- Joins a robot's head to its neck, so that the head plugs in and lifts off.
- Datum: the top rim of the neck tube, steel, 30 mm outside.
- The tube has a 25 mm reamed bore 54 deep. An M5 × 16 screw comes through its 2.5 mm rear wall, 26 mm below the rim.
- The head stands on a 4 mm steel shelf, its underside 33 mm above the rim, with three holes for M4 × 12 screws on a 22 mm circle about the tube's axis, one of them straight ahead.
- The head's floor lies 10 mm below the rim. Its 50 mm hole, centred 4 mm ahead of the tube's axis, passes the tube and, in front of it, cables that rise straight up and need 10 mm.
- The head weighs 2 kg, centred 108 mm up; it may be pushed there with 100 N.
- It shouldn't wobble visibly.
- 100 a year.

The piece is round throughout and needs one good fit, so it is turned from 6061-T6 bar and tapped in a jig. Aluminium keeps the top of a tall robot light.

The plug is 24.9 mm across and 50 long. With 0.1 mm of play over that length, the head's centre can move only 0.1 × (108 + 25) / 50 = 0.27 mm either way before the screw is tight. A push of 100 N there makes 10.8 N m, which the long plug turns into a few hundred newtons on the bore. A chamfer at its foot leads it in.

Above the rim it steps out to 35 mm. That shoulder covers the whole rim and sets the height. It stays 11.5 mm behind the front edge of the head's hole, so the cables can rise straight past it. Three M4 threads, 10 deep, hold the shelf. The M5 thread is 16 deep, so the neck screw clamps before it runs out of thread.

The model, in CadQuery:

```python
"""Head stem. It plugs into the neck tube, down to its shoulder"""

import math
import cadquery as cq

NECK_BORE = (25, 54)
NECK_TUBE_TOP = 1262
NECK_SCREW_Z = 1236
STEM_D, STEM_FIT_D, STEM_LEN, STEM_PCD, SHELF_Z = 35, NECK_BORE[0] - 0.1, 50, 22, 1295
TAP_DRILL = {3: 2.5, 4: 3.3, 5: 4.2, 6: 5, 8: 6.8}
STEM_THREAD = (10, 13)
NECK_THREAD = (16, 19)


def ring(radius, angles):
    return [(radius * math.cos(math.radians(a)), radius * math.sin(math.radians(a))) for a in angles]


STEM_SCREWS = ring(STEM_PCD / 2, (0, 120, 240))


def lathed(profile):
    """A solid of revolution about z, from (diameter, z) corners."""
    return (
        cq.Workplane("XZ")
        .polyline([(d / 2, z) for d, z in profile])
        .close()
        .revolve(360, (0, 0, 0), (0, 1, 0))
    )


def tapped(size, thread, depth):
    """A blind tapped hole down from z = 0: the thread, the core hole under it, and the drill's point."""
    core = TAP_DRILL[size]
    return lathed([(0, 0), (size, 0), (size, -thread), (core, -thread), (core, -depth), (0, -depth - 0.3 * core)])


STEM_TOP = SHELF_Z - NECK_TUBE_TOP
STEM_SHANK = [(STEM_FIT_D - 2, -STEM_LEN), (STEM_FIT_D, 1 - STEM_LEN), (STEM_FIT_D, 0), (STEM_D, 0)]
STEM_HEAD = [(STEM_D - 1, STEM_TOP), (STEM_D, STEM_TOP - 0.5)]

stem = lathed([(0, -STEM_LEN), *STEM_SHANK, *STEM_HEAD[::-1], (0, STEM_TOP)])
for x, y in STEM_SCREWS:
    stem = stem.cut(tapped(4, *STEM_THREAD).translate((x, y, STEM_TOP)))
stem = stem.cut(
    tapped(5, *NECK_THREAD)
    .rotate((0, 0, 0), (0, 1, 0), -90)
    .translate((-STEM_FIT_D / 2, 0, NECK_SCREW_Z - NECK_TUBE_TOP))
)

result = stem
```
